Gate and emitter signals cross a power module on narrow conductors brazed to its three ceramics. Each ceramic is 24 mm across and 56 mm long. At both ends, two of these conductors lie side by side in the 6 mm band between the power copper, which stops 22 mm from the ceramic's centre, and the ceramic's edge at 28 mm. One design should serve for all of them: 1.2 million a year.

Things that land on it: wires of 0.3 mm with flat feet 0.9 mm long, a soldered chip resistor of 1.3 x 1.3 mm, and a control lead. Wires also hop from ceramic to ceramic, at 24.5 mm pitch, to link the conductors in line. The current is only gate charge, about 0.3 A rms. Gel covers everything, and the ceramic's edge must stay bare for insulation. We have no etching.

The 6 mm band has to hold two tracks and three gaps. With gaps of 1 mm, to the power copper, between the tracks and to the ceramic's edge, 3 mm is left, so each track is 1.5 mm wide. That just takes the 1.3 mm resistor.

Its length is 22 mm, which leaves 1 mm of bare ceramic at both ends. Across to the next ceramic the gap between tracks is then 2.5 mm, short enough for a small wire loop.

Current doesn't size it: 1.5 x 0.3 = 0.45 mm² is ample for 0.3 A. The 0.3 mm thickness suits the same foil and furnace cycle as power copper. A plain strip with 0.4 mm corner radii is symmetrical, so it can't be laid the wrong way round, and one blanking die makes gate and emitter tracks alike from oxygen-free copper.

The part in OpenSCAD (millimetres):

```openscad
// Control track.

$fn = 96;

CERAMIC_L = 24;
FOIL_T = 0.3;
FOIL_R = 0.4;
GAP = 1;
TRACK_W = 1.5;
FOIL_L = CERAMIC_L - 2 * GAP;

module sheet(length, width, thickness, radius) {
    linear_extrude(height = thickness)
        offset(r = radius)
            square([length - 2 * radius, width - 2 * radius], center = true);
}

sheet(FOIL_L, TRACK_W, FOIL_T, FOIL_R);
```
